Design the beam between a tractor's pivot hub and the hook housing that grips a trolley. Datum is the pivot axis and the hub's flat top; the beam runs backward and swings 90 degrees each way.

- The hub is 72 mm across, its top edge chamfered 2 mm, with M5 threads at ±17.8 mm fore and aft, ±25.4 mm across. In its middle a 14 mm screw head stands 2.4 mm proud.
- The hook housing, 84 mm wide, is welded on from 335 mm back.
- A linear actuator, 32 mm thick, lies along the beam. Its rear eye, 16 mm wide for a 10 mm pin, is 160 mm back and 23 mm down. The pin must pull out by hand.
- An M16 conduit fitting enters from above, 76 mm back.
- The deck is 63 mm below the datum; a fixed wall stands 57 mm ahead of the axis.

Loads: 800 N from a foot, 435 mm back, and 1.84 kN from a 40 mm rubber buffer against either side, 66 mm back and 27 mm down. We need 100 a year.

A channel open downward carries the load and hides the actuator. It is laser-cut from 4 mm S355, folded twice, and drilled for hub and pin after welding, so that these line up.

It is 84 mm wide, like the hook housing, and 46 mm high. Inside, 76 mm takes the hub with 2 mm a side, and the flanges cover the 32 mm actuator.

The foot gives 800 × 0.435 = 348 N m at the hub. The channel's section modulus is about 4,270 mm³, so the stress is 82 MPa. The buffer is harsher: it bends a flange with 1,840 × 27 = 50 N m. Spread over some 90 mm of length, that is about 200 MPa, and decides for S355.

The flanges end 20 mm ahead of the axis. Their corners then sweep 46.5 mm and clear the wall at 57. Only the top runs on, as a rounded nose over the hub.

A 16 mm hole clears the screw head. The pin's holes are 10.2 mm, so it pulls out by hand.

The model, in CadQuery:

```python
"""Tow arm. X forward from the pivot axis, Z up from the floor: the hub's flat top, the brief's datum, is at z = 268."""

from math import cos, radians, sin
import cadquery as cq

STOUT = 4
CLEAR = {3: 3.4, 4: 4.5, 5: 5.5, 6: 6.6, 8: 9}  # ISO 273 clearance holes
HUB_PCD = 62
ARM_HALF, ARM_Z, ARM_NOSE, ARM_FRONT, CAP_SCREW_ROOM = 42, (226, 272), 39, 20, 16
ARM_IN = ARM_HALF - STOUT
HUB_SCREWS = [(HUB_PCD / 2 * cos(radians(a)), HUB_PCD / 2 * sin(radians(a))) for a in (55, 125, 235, 305)]  # close to the arm's flanges
HOOD_X = (-435, -335)
CONDUIT_ARM = (-76, 0)
FITTING_THREAD = 16
HOOK_AT, LATCH_Z, LATCH_STROKE, LATCH_L = (-400, 328), 245, 50, 215
ROD_X = HOOK_AT[0] + LATCH_STROKE / 2
LATCH_X = ROD_X + LATCH_L
RELEASE_HOLE = 10.2


def bar(half, height, radius):
    """A bar as long as the arm, with its two upper edges rounded."""
    return (
        cq.Workplane("XY", origin=(HOOD_X[1], 0, low))
        .box(ARM_FRONT - HOOD_X[1], 2 * half, height, centered=(False, True, False))
        .edges("|X and >Z")
        .fillet(radius)
    )


low, top = ARM_Z
channel = bar(ARM_HALF, top - low, 2 * STOUT).cut(bar(ARM_IN, top - low - STOUT, STOUT))

# nose over the hub
under = cq.Workplane("XY", origin=(0, 0, top - STOUT))
nose = (
    under.circle(ARM_NOSE)
    .extrude(STOUT)
    .intersect(
        cq.Workplane("XY", origin=(0, 0, top - STOUT))
        .rect(2 * ARM_NOSE, 2 * (ARM_IN - STOUT - 2))
        .extrude(STOUT)
    )
)

arm = (
    channel.union(nose)
    .copyWorkplane(cq.Workplane("XY", origin=(0, 0, top)))
    .pushPoints(HUB_SCREWS)
    .hole(CLEAR[5], 10)
    .pushPoints([(0, 0)])
    .hole(CAP_SCREW_ROOM, 10)
    .pushPoints([CONDUIT_ARM])
    .hole(FITTING_THREAD + 0.3, 10)
)
release = (
    cq.Workplane("XZ")
    .center(LATCH_X, LATCH_Z)
    .circle(RELEASE_HOLE / 2)
    .extrude(ARM_HALF, both=True)
)

result = arm.cut(release)
```
